- Pushes a sprung knife back past its latch while a machine's arm rises, then leaves it free to strike.
- It joins two 10 mm pins, each on a crank, with 10 mm between the crank's face and the pin's head.
- Distance between the pins' centres: 92.5 mm, within 0.2, with the arm up, where the knife must be fully wound back. With the arm down it is 148 mm while the knife is cocked, 112 after it has struck, and 150 at most.
- With the arm down, the link must not hold the knife anywhere in its stroke.
- Push: 800 N at most, once in each lift.
- A fixed plate stands 30 mm in front of the cranks.
- 20 a year.

The link must push at one distance and do nothing at the others, so it has an eye at one end and a slot at the other. The slot's inner end lies 92.6 mm from the eye. With 0.1 mm of play taken up at each pin, it holds them 92.4 mm apart when the arm is up. The outer end is at 150 mm, 2 mm beyond the cocked knife's 148, and the strike from 148 to 112 mm runs free between them. At the greatest distance, which is also 150 mm, only the play at the two pins is left, 0.2 mm in all.

It is laser-cut from 8 mm S355, which leaves 2 mm of side play between crank and pin head. At 26 mm wide, 7.9 mm stay on each side of the 10.2 mm slot. The push runs through the full section between eye and slot: 800 N is 4 MPa there, and 10 MPa on the pin, so wear counts for more than strength. Both faces have a 0.5 mm chamfer round the outside.

The model, in build123d:

```python
"""Knife link."""

import math
from build123d import *

def polar(radius, angle):
    return Vector(radius, 0).rotate(Axis.Z, angle)


def heading(way):
    return math.degrees(math.atan2(way.Y, way.X))


PIVOT = Vector(0, 0)
KNIFE = Vector(259, 39)  # knife shaft
COCK = Vector(285, 147)  # cocking shaft
LIFT = 65
KNIFE_OVERTRAVEL = 4
EDGE_BREAK = 0.5
PIN_D = 10
LINK_T, LINK_W, LINK_PLAY, SLOT_RESERVE = 8, 26, 0.2, 2
KNIFE_COCK_PIN = polar(55, -10)
KNIFE_CRANK_PIN = polar(40, 165)


def lever(a, da, b, db):
    """Two circles and the tangents between them."""
    way = heading(b - a)
    spread = math.degrees(math.acos((da - db) / 2 / (b - a).length))
    a1, a2, b1, b2 = a + polar(da / 2, way + spread), a + polar(da / 2, way - spread), b + polar(db / 2, way + spread), b + polar(db / 2, way - spread)
    return Face(Wire([Edge.make_line(a2, b2), Edge.make_three_point_arc(b2, b + polar(db / 2, way), b1),
                      Edge.make_line(b1, a1), Edge.make_three_point_arc(a1, a - polar(da / 2, way), a2)]))


def disc(d, at=PIVOT):
    return Pos(at) * Face(Wire.make_circle(d / 2))


def slot_ends(cock_pin, centre, crank_pin, overtravel):
    """The slot pushes the pin past the latch with the arm up, and leaves it free with the arm down."""
    pin = centre + crank_pin.rotate(Axis.Z, overtravel)
    return (pin - COCK - cock_pin.rotate(Axis.Z, -LIFT)).length + LINK_PLAY / 2, round((pin - COCK - cock_pin).length) + SLOT_RESERVE


KNIFE_SLOT = slot_ends(KNIFE_COCK_PIN, KNIFE, KNIFE_CRANK_PIN, KNIFE_OVERTRAVEL)


def link(start, end, pin=PIN_D):
    """An eye at the origin, and a slot or a second eye along x."""
    d = PIN_D + LINK_PLAY
    with BuildPart() as part:
        extrude(lever(PIVOT, LINK_W, Vector(end, 0), LINK_W), amount=LINK_T)
        chamfer(part.faces().filter_by(Plane.XY).edges(), EDGE_BREAK)
        extrude([disc(pin + LINK_PLAY), lever(Vector(start, 0), d, Vector(end, 0), d) if start < end else disc(d, Vector(end, 0))], amount=LINK_T, mode=Mode.SUBTRACT)
    return part.part


result = link(*KNIFE_SLOT)
```
